- Shields a spool of welding wire on a robot from spatter and dust, and lets the operator see how much wire is left.
- Datum: the outer face of the post that carries the spool; z along the spool's axis, x from the axis toward the middle of the zone that the wire sweeps.
- Spool: 270 mm across, z = 26 to 126. It is changed from the front, with the hood in place.
- Seat: a spacer 65 mm across, its face at z = 12, with three M4 threads on a 55 mm circle, one of them on x, and a 24 mm spigot in the middle.
- The wire runs to a guide beside the spool. At 146 mm from the axis it sweeps a zone 38 mm wide, from z = 58 to 108, as the spool empties.
- The hood turns with the robot's turret, up to 156 degrees/s.
- 300 a year.

Clear polycarbonate shows the wire and stands knocks. At 300 a year a vacuum-forming tool pays; an injection mould for a piece 294 mm across wouldn't.

The hood is a shallow pot with a 2 mm wall. Its side has 3 degrees of draft, so that it leaves the tool, and the back corner is rounded to 16 mm so that the sheet doesn't thin there. Inside, the spool has about 5 mm all round at its back and more toward the rim.

The pot ends at z = 110. The spool stands out by 16 mm, and a hand can grip it when it is changed.

For the wire, a notch 52 mm wide runs from z = 52 to the rim. That covers the whole zone, and because it is open at the front, a new wire is laid in sideways. Polycarbonate cracks from a sharp corner when the rim is knocked, so the notch's two inner corners, at z = 52, are rounded to 6 mm. The rounding ends at z = 58, where the wire's zone starts, so the zone stays clear. A 25 mm hole fits over the spigot, and three 4.5 mm holes take the screws.

The part in CadQuery (millimetres):

```python
"""Spool hood."""

import math
import cadquery as cq

CLEAR = {3: 3.4, 4: 4.5, 5: 5.5, 6: 6.6, 8: 9, 10: 11, 12: 13.5, 16: 18}


def slope(angle):
    return math.tan(math.radians(angle))


HOOD_R, HOOD_BACK, HOOD_DEPTH, HOOD_WALL, HOOD_DRAFT = 147, 12, 98, 2, 3


def hood_form(wall):
    back, rim = HOOD_R - wall - HOOD_DEPTH * slope(HOOD_DRAFT), HOOD_BACK + HOOD_DEPTH
    return (
        cq.Workplane("XZ")
        .polyline([(0, HOOD_BACK + wall), (back, HOOD_BACK + wall), (HOOD_R - wall, rim), (0, rim)])
        .close()
        .revolve(360, (0, 0), (0, 1))
        .edges("<Z")
        .fillet(16 - wall)
    )


def make_spool_hood():
    back = cq.Workplane("XY", origin=(0, 0, HOOD_BACK))
    bore = back.circle(25 / 2).extrude(HOOD_WALL)
    spacer_holes = back.polarArray(55 / 2, 0, 360, 3).circle(CLEAR[4] / 2).extrude(HOOD_WALL)

    # runs out past the rim; its inner corners are round, so that the sheet doesn't crack there
    bottom, top = 52, HOOD_BACK + HOOD_DEPTH + 10
    notch = (
        cq.Workplane("YZ", origin=(HOOD_R + 1 - 20, 0, (bottom + top) / 2))
        .rect(52, top - bottom)
        .extrude(20)
        .edges("|X")
        .fillet(6)
    )

    return hood_form(0).cut(hood_form(HOOD_WALL)).cut(bore).cut(spacer_holes).cut(notch)


result = make_spool_hood()
```
